A vacuum tee has ports whose bolt pattern must turn to any angle, and this part carries the bolts; the yearly need is 3,000. Depths run from its front face. It surrounds a sealing insert 48.05 mm across, whose back lies 7.7 mm deep and is flat out to 46.65 mm, and it must slide back freely over a 38.1 mm tube. It also centres a copper gasket, 48.15 mm across and 2 mm thick, half of which lies below the face; the standard allows 48.30 to 48.41 mm for that wall. The mating CF40 flange sets six M6 bolts on 58.7 mm, 69.85 ±0.75 mm across and 12.7 mm thick. The bolts pull the insert forward with about 46 kN. Helium sprayed at the rim must reach the gasket with the faces closed, and the joint is baked at 450 °C.

One counterbore does two jobs here. At 48.35 mm it centres the gasket and turns round the insert with 0.3 mm of play. Its shoulder, 7.7 mm deep, pulls the insert forward. The 5 mm of steel behind it shears at 46,000 / (π x 48.35 x 5) = 61 MPa, against about 98 for 304L at room temperature. The rear bore of 39.6 mm clears the tube by 0.75 mm all round and still leaves 478 mm² of shoulder under the insert, at 96 MPa.

I use the insert's likely steel, 304L, so that both grow alike in the bake. The ring is turned from bar in two chuckings, with counterbore and face in one, then drilled and grooved. The six holes are 6.8 mm. Two opposite grooves, 1.5 mm wide, fall from 1.1 mm deep at the counterbore to 3 mm at the rim, so helium gets to the gasket's outer edge. The counterbore's mouth is broken by 0.25 mm, which helps the ring back over the insert.

The part in build123d (millimetres):

```python
"""Bolt ring."""

from math import radians, tan
from build123d import *

FLANGE_D = 69.5  # under ISO's nominal 69.9, within ASTM's 69.85 +-0.75
FLANGE_T = 12.7
BOLT_CIRCLE = 58.7
BOLT_HOLE = 6.8
BOLTS = 6
RECESS_D = 48.35  # centres the copper gasket
GROOVE_W = 1.5
GROOVE_DEPTH = 3  # at the rim
GROOVE_SLOPE = 10
FIRST_HOLE = 180 / BOLTS  # degrees from a groove
RIM_CHAMFER = 0.5
EDGE_BREAK = 0.25
INSERT_SEAT = 7.7  # front face to the ring's shoulder, to ISO 3669
RING_BORE = 39.6
inside = [(RING_BORE / 2, -FLANGE_T), (RING_BORE / 2, -INSERT_SEAT), (RECESS_D / 2, -INSERT_SEAT)]

rim = FLANGE_D / 2
with BuildPart() as disc:
    with BuildSketch(Plane.XZ) as section:
        Polygon(*inside, (RECESS_D / 2, 0), (rim, 0), (rim, -FLANGE_T), align=None)
        chamfer(section.vertices().group_by(Axis.X)[-1], RIM_CHAMFER)
        back, *_, face = section.vertices().group_by(Axis.Y)
        chamfer([side.sort_by(Axis.X)[0] for side in (back, face)], EDGE_BREAK)
    revolve(axis=Axis.Z)
    with PolarLocations(BOLT_CIRCLE / 2, BOLTS, FIRST_HOLE):
        Hole(BOLT_HOLE / 2)
    chamfer(disc.edges(Select.LAST).filter_by(GeomType.CIRCLE), EDGE_BREAK)
    with BuildSketch(Plane.XZ):
        run_out = rim - GROOVE_DEPTH / tan(radians(GROOVE_SLOPE))
        Polygon((run_out, 0), (rim, -GROOVE_DEPTH), (rim, 0), align=None)
        mirror(about=Plane.YZ)
    extrude(amount=GROOVE_W / 2, both=True, mode=Mode.SUBTRACT)

result = disc.part
```
